The left half of a massage chair's backrest needs padding beside the strip where rollers work; 2,000 are needed a year. It lies on a flat cloth under a 2 mm leather cover, between 40 and 940 mm up from the recline axis and within 289 mm of the centre line; the rollers sweep out to about 75 mm from the centre line and come up to 48 mm in front of the cloth, and a neck cushion fills the middle from 602 mm up, its edge running from 48 mm out there to 121 mm out at 648 mm. A heating pad of 180 × 90 × 1.5 mm, centred 200 mm up and 205 mm out, must lie right under the leather with its 3 mm lead going out at the back, and two 6 mm air hoses side by side pass through 636 mm up and 232 mm out.

The user should lie level on padding and rollers when these are fully out. Padding and leather together are therefore 48 mm, and the foam is 46 mm thick with a flat face. It is moulded, since the rounded rim and the recess then come out of the tool.

With its leather, the inner edge starts 132 mm from the centre line at the waist and draws in to 59 mm just below the neck cushion, where the rollers press through it. It then steps outward round that cushion, so the two pads nest. The outer edge stays inside the backrest's side.

The heater gets a bed 184 × 94 mm and 1.5 mm deep in the front face: 2 mm of room all round, and no ridge under the leather. A 6 mm hole in the middle of the bed takes its lead straight back. The two hoses need 13 mm side by side, so their hole is 16 mm. The front rim is rounded, so the leather can be drawn over it without a crease.

The part in FreeCAD (millimetres):

```python
"""Back foam left."""

import math
import FreeCAD as App
import Part
from FreeCAD import Vector

HIDE = 2
BACK_PAD = [(46, 132, 26), (275, 118, 900), (598, 56, 26), (655, 150, 40), (890, 150, 26), (940, 235, 60), (900, 286, 40), (46, 286, 26)]
BACK_PAD_DEPTH = 48
BACK_PAD_EDGE = 22
HEATER = (180, 90)
HEATER_T = 1.5
BACK_HEATER_AT = (200, 205)
LEAD_HOLE = 6
BACK_HOSE_AT = (636, 232)
BACK_HOSE_D = 16


def way(degrees):
    return Vector(math.cos(math.radians(degrees)), math.sin(math.radians(degrees)), 0)


def bends(corners, inset=0.0):
    """Each corner (x, y, radius) of a polygon, counter-clockwise and moved in by inset, as (centre, radius, first heading, turn).
    A hollow corner's radius is negative."""
    spots, n = [Vector(x, y, 0) for x, y, _ in corners], len(corners)
    sides = [spots[(k + 1) % n] - spots[k] for k in range(n)]
    headings = [math.degrees(math.atan2(s.y, s.x)) for s in sides]
    out = []
    for k in range(n):
        turn = (headings[k] - headings[k - 1] + 180) % 360 - 180
        radius = math.copysign(corners[k][2], turn)
        normal, ahead = way(headings[k - 1] + 90), way(headings[k - 1])
        centre = spots[k] - ahead * (radius * math.tan(math.radians(turn / 2))) + normal * radius
        out.append((centre, radius - inset, headings[k - 1], turn))
    return out


def outline(corners, inset=0.0):
    """The face inside a polygon with rounded corners."""
    arcs = [[centre + way(heading + turn * f - 90) * radius for f in (0, 0.5, 1)] for centre, radius, heading, turn in bends(corners, inset)]
    edges = []
    for arc, after in zip(arcs, arcs[1:] + arcs[:1]):
        edges.append(Part.Arc(*arc).toShape())
        edges.append(Part.LineSegment(arc[2], after[0]).toShape())
    return Part.Face(Part.Wire(edges))


def cushion(corners, depth, edge, skin=0.0):
    """A pad's solid, skin below its outer face: wall and rounded edge."""
    top = depth - skin
    slab = outline(corners, skin).extrude(Vector(0, 0, top))
    crown = [e for e in slab.Edges if e.CenterOfMass.z > top - 0.01]
    return slab.makeFillet(edge - skin, crown)


def rectangle(x0, x1, y0, y1, r=0):
    return [(x0, y0, r), (x1, y0, r), (x1, y1, r), (x0, y1, r)]


def heater_bed(centre, size=HEATER):
    return rectangle(centre[0] - size[0] / 2 - 2, centre[0] + size[0] / 2 + 2, centre[1] - size[1] / 2 - 2, centre[1] + size[1] / 2 + 2, 6)


def heated(corners, depth, edge, centre, size=HEATER):
    """Foam with a bed for its heater, right under the leather."""
    bed = outline(heater_bed(centre, size))
    bed.translate(Vector(0, 0, depth - HIDE - HEATER_T))
    return cushion(corners, depth, edge, HIDE).cut(bed.extrude(Vector(0, 0, HIDE + HEATER_T)))


def punched(part, d, place, depth=30):
    """A hole from a place along z."""
    return part.cut(Part.makeCylinder(d / 2, depth, Vector(place[0], place[1], 0)))


def make_back_foam_right():
    foam = heated(BACK_PAD, BACK_PAD_DEPTH, BACK_PAD_EDGE, BACK_HEATER_AT)
    foam = punched(foam, LEAD_HOLE, BACK_HEATER_AT, depth=BACK_PAD_DEPTH)
    return punched(foam, BACK_HOSE_D, BACK_HOSE_AT, depth=2 * BACK_PAD_DEPTH)


part = make_back_foam_right()

result = part.mirror(Vector(0, 0, 0), Vector(0, 1, 0))
Part.show(result)
```
